A reject gate holds a fuel pump upright in a nest split into two jaws. To drop the pump, the rear jaw slides away from under it. This part must keep the pump from following. The datum is the pump's axis at the fixed jaw's top face.

- Pump: body 38 mm in diameter, 92 mm long, up to 1 kg, put in from above by hand. Its surface must not be scratched.
- Fixed jaw: 80 mm wide, reaching from 0.5 to 44 mm in front of the axis. It has two M4 threads 21.2 mm in front of the axis and 21.2 mm to each side.
- Sliding jaw: behind the axis, its top 0.5 mm lower; it draws back 80 mm.
- If a pump sticks, the gate's cylinder pulls it against this part with 302 N.
- Everything is wet with test oil.
- 20 a year.

A closed ring holds the pump from every side while the jaw leaves. It is screwed to the fixed jaw only and overhangs the sliding one, which passes 0.5 mm beneath.

Acetal slides on the pump without scratching it and withstands oil. The bore is 38.6 mm, 0.3 mm clear all round, with a 2 mm lead-in at the top for loading by hand. A flange 72 mm in diameter and 5 mm thick carries the two 4.5 mm screw holes. Inside them a boss, 48 mm in diameter, brings the height to 11 mm and clears the screw heads by 2.5 mm.

A stuck pump pulls the ring's rear. Taken as a ring pulled at two points, the flange alone bends with 0.32 x 302 x 28 / 232 = 12 MPa.

Flange and bore are turned in one chucking, so they are square to each other. The boss follows in soft jaws, and the holes are drilled in a jig.

CAD program (FreeCAD, mm):

```python
"""Gate ring."""

import math
import FreeCAD as App
import Part
from FreeCAD import Vector

DOWN = Vector(0, 0, -1)
SIDES = (-1, 1)
CLEAR = {3: 3.4, 4: 4.5, 5: 5.5, 6: 6.6, 8: 9}
PUMP_D = 38
NEST_BORE = PUMP_D + 0.6
NEST_LEAD = 2
RING_D = 72
RING_T = 5
RING_BOSS = 48
RING_SCREW_R = 30
GATE_RING_H = 11
GATE_RING_ANGLE = 45


def mirrored(x, y, z):
    return [Vector(s * x, y, z) for s in SIDES]


def drilled(shape, spots, out, d, depth):
    return shape.cut([Part.makeCylinder(d / 2, depth, spot, out * -1) for spot in spots])


def ring_top(height):
    """A ring's section from the foot of its flange, over its boss, to the lead-in for the pump."""
    bore, rim, flange = NEST_BORE / 2, RING_BOSS / 2, RING_D / 2
    return [(flange, 0), (flange, RING_T - 1), (flange - 1, RING_T), (rim, RING_T), (rim, height - 1), (rim - 1, height), (bore + NEST_LEAD, height), (bore, height - NEST_LEAD)]


GATE_RING_SCREW = (RING_SCREW_R * math.cos(math.radians(GATE_RING_ANGLE)), RING_SCREW_R * math.sin(math.radians(GATE_RING_ANGLE)))

section = [(NEST_BORE / 2, 0), *ring_top(GATE_RING_H)]
points = [Vector(x, 0, z) for x, z in section]
profile = Part.Face(Part.makePolygon(points + points[:1]))
ring = profile.revolve(Vector(0, 0, 0), Vector(0, 0, 1), 360)
ring = drilled(ring, mirrored(*GATE_RING_SCREW, 0), DOWN, CLEAR[4], RING_T)

result = ring
Part.show(result)
```
